A monitor stand grips a desktop from below with an arm of 20 mm square steel tube, which runs parallel to the underside and 20 mm beneath it. At the rear a frame rail fills that gap; further forward nothing does, and an M6 bolt goes up there through the arm into the desktop. This part fills the gap round that bolt, so that tightening doesn't bend the arm. The bolt may be tightened to 5 N m, which presses with 4.2 kN. The underside is faced MDF. Each desk needs two, 60,000 a year, and the part should stay with the stand when the buyer moves it.

The gap equals the height of the arm's own tube, so a short offcut of that 20 x 20 x 1.2 mm S235 stock fills it without another section to buy.

The piece is 30 mm long and lies along the arm, to which it is welded so that it can't be lost. Its two upright walls carry the clamping force: 4,200 N on 2 x 30 x 1.2 mm is 58 MPa, a quarter of the yield. Its upper face touches the board only on the flat between the rounded corners, 16 x 30 mm less the hole, or 430 mm². That makes 9.8 MPa on average, but more along the two upright walls, as the 1.2 mm face gives between them; at the full 5 N m it may mark the board's facing there.

An 8 mm hole goes through the middle of both flat walls. It gives the M6 bolt 1 mm of room all round, to allow for the position of the weld. The spacer is powder coated together with its bracket.

CAD program (FreeCAD, mm):

```python
"""Spacer."""

import FreeCAD as App
import Part
from FreeCAD import Vector

TUBE, HOLE = 20, 8
WALL = 1.2
TUBE_R = 2
BORE = TUBE - 2 * WALL
SPACER_L = 30


def rounded_bar(width, radius):
    bar = Part.makeBox(
        SPACER_L, width, width, Vector(-SPACER_L / 2, -width / 2, -width / 2)
    )
    long_edges = [e for e in bar.Edges if e.BoundBox.XLength > SPACER_L / 2]
    return bar.makeFillet(radius, long_edges)


bore = rounded_bar(BORE, TUBE_R - WALL)
hole = Part.makeCylinder(HOLE / 2, TUBE + 2, Vector(0, 0, -TUBE / 2 - 1))

result = rounded_bar(TUBE, TUBE_R).cut(bore).cut(hole)
Part.show(result)
```
